I need the part that holds a gearmotor inside a small tracked robot's hull, beside the large gear it drives. Datum: the motor's axis, with its front face at z = 0.

The motor is 72 mm across and weighs 3.5 kg. It has a 45 mm pilot 3 mm high and four M5 threads on a 60 mm circle, at 45 degrees to the axes. Three posts carry your part, 46 mm from the axis at -113, 25 and 113 degrees; 0 degrees points away from the large gear. Each post ends in a 10 mm pin 7.5 mm long below a 14 mm shoulder, and takes an M6 screw with a 17 mm washer from the motor's side.

The large gear's shaft is 96 mm away. A 125 mm disc on it turns 11 mm above the motor's face, and the 154 mm gear 13 mm above. Torque is 64 N m, 86 at most. The motor drives the gear by a pinion of 42 mm pitch diameter, which has a bearing of its own beyond the teeth, held by the same posts. It's dry in there. 20 a year.

The plate must centre the motor, pass 86 N m into three posts and stay under a disc 11 mm above the motor's face. I make it 8 mm thick, which leaves 3 mm to the disc and takes the full 7.5 mm of each pin.

It is milled from 6061-T6, with the 45 mm pilot bored through and the three 10 mm post holes reamed, since these set the gears' centre distance. The posts are unevenly spaced, so the torque loads the one farthest from their common middle most: 86 x 0.0527 / 0.00621 = 730 N, where 0.00621 m2 is the sum of their squared distances from it. The pinion's teeth push with 86 / 0.021 = 4.1 kN, or 4.4 kN at their pressure angle of 20 degrees, and its own bearing takes most of that. Even if all of it came through the plate, no post would take over 2.5 kN, or 33 MPa on the hole's wall, which 6061-T6 bears easily.

The shape is a disc of 37 mm radius, just over the motor's own, with three arms 18 mm wide. That width carries the 17 mm washers. Radii of 6.5 mm join arms and disc, and suit an ordinary cutter.

The four motor screws are countersunk. Two of them lie partly under the gear, where 5 mm cap heads would fill the whole 5 mm gap.

The part in build123d (millimetres):

```python
"""Flipper motor plate."""

import math
from collections import namedtuple
from build123d import *

def sin(degrees):
    return math.sin(math.radians(degrees))


def cos(degrees):
    return math.cos(math.radians(degrees))


def polar(radius, degrees, about=(0, 0)):
    return about[0] + radius * cos(degrees), about[1] + radius * sin(degrees)


def around(count, diameter, start=0, about=(0, 0)):
    return [polar(diameter / 2, start + 360 * k / count, about) for k in range(count)]


CLEAR = {3: 3.4, 4: 4.5, 5: 5.5, 6: 6.6, 8: 9}  # clearance holes, ISO 273
Stage = namedtuple("Stage", "pinion wheel bore keyway bearing pilot screws plate_r posts")
FLIPPER_STAGE = Stage(pinion=21, wheel=75, bore=19, keyway=(6, 2.8), bearing=6906, pilot=45, screws=around(4, 60, 45), plate_r=37,
    posts=[polar(46, angle) for angle in (-113, 25, 113)])
MOTOR_PLATE_T = 8
POST_PIN = 10
ADD, CUT = Mode.ADD, Mode.SUBTRACT
FROM_BASE = (Align.CENTER, Align.CENTER, Align.MIN)


def facing(origin, way, across=None):
    """A place whose z points along way."""
    return Location(Plane(origin, x_dir=across or ((0, 1, 0) if way[0] else (1, 0, 0)), z_dir=way))


def spots(points, at, way=1, axis="z"):
    """Places on a face square to an axis; points hold the other two coordinates."""
    k = "xyz".index(axis)
    return [facing((*p[:k], at, *p[k:]), tuple(way * (i == k) for i in range(3))) for p in points]


def rod(d, points, start, end, axis="z", mode=ADD):
    with Locations(*spots(points, min(start, end), 1, axis)):
        Cylinder(d / 2, abs(end - start), align=FROM_BASE, mode=mode)


def drill(d, points, start, end, axis="z"):
    rod(d, points, start, end, axis, CUT)


def countersink(size, points, at, way=1, axis="z"):
    """Seats for ISO 10642 heads, in the face that looks along way."""
    with Locations(*spots(points, at, -way, axis)):
        Cone(1.12 * size, 0, 1.12 * size, align=FROM_BASE, mode=CUT)


def three_arms(radius, posts, thickness):
    with BuildSketch() as outline:
        with Locations(Rot(0, 0, 180)):
            Circle(radius)
        for x, y in posts:
            SlotCenterPoint((x / 2, y / 2), (x, y), 18)
        fillet(vertices().filter_by(lambda v: abs(math.hypot(v.X, v.Y) - radius) < 0.01 and min(math.dist((v.X, v.Y), p) for p in posts) < 22), 6.5)
    extrude(outline.sketch, thickness)


stage = FLIPPER_STAGE

with BuildPart() as piece:
    three_arms(stage.plate_r, stage.posts, MOTOR_PLATE_T)
    drill(stage.pilot, [(0, 0)], 0, MOTOR_PLATE_T)
    drill(POST_PIN, stage.posts, 0, MOTOR_PLATE_T)
    drill(CLEAR[5], stage.screws, 0, MOTOR_PLATE_T)
    countersink(5, stage.screws, MOTOR_PLATE_T)

result = piece.part
```
